Datum: rear edge of the two upright side plates that carry a lifting cab; x forward.

- Holds those plates together, one tie low and one high, their middles 500 mm apart.
- The plates' inner faces are 530 mm apart.
- Guide rollers on the outside of the plates push sideways with up to 36 kN, 80 mm above the upper tie's middle and 195 mm below the lower one's.
- Hoses on the mast run just behind the plates, up to x = 1. A hanging hose loop comes down in front of the tie, from x = 42 on.
- The cab moves 3,300 mm past the rear hoses.
- Welded in and painted with the cab.
- 300 a year.

Hoses on both sides leave a slot 41 mm deep, so the tie has to be a flat plate. At 30 mm thick, standing from x = 5 to 35, it clears the rear hoses by 4 mm and the loop by 7.

Height is free, and it makes the corners stiff. I make it 150 mm. The roller force acts 80 mm above the upper tie's middle, which gives 36 x 0.08 = 2.9 kN m, and 195 mm below the lower one's, which gives 36 x 0.195 = 7.0 kN m. It also sways the plates between the two ties: each plate takes half of it, and bends the corner with 18 x 0.25 = 4.5 kN m. If the lower tie takes all of both, 11.5 kN m, the bending stress is 102 MPa. The direct push adds 36 kN / (150 x 30) = 8 MPa.

S355 plate, cut to 530 x 150 mm, is all it takes. The ends butt against the side plates and are welded. One piece serves both heights.

CAD program (CadQuery, mm):

```python
"""Carrier tie.

The origin lies at the tie's mid-height, midway between the side plates and 700 mm ahead of their rear edge: x = 5 in the brief is x = -695 here.
"""

import cadquery as cq

CARRIER_Y, CARRIER_T = 295, 30


def make_carrier_tie():
    y = CARRIER_Y - CARRIER_T
    return cq.Workplane("YZ").workplane(offset=-695).rect(2 * y, 150).extrude(CARRIER_T)


result = make_carrier_tie()
```
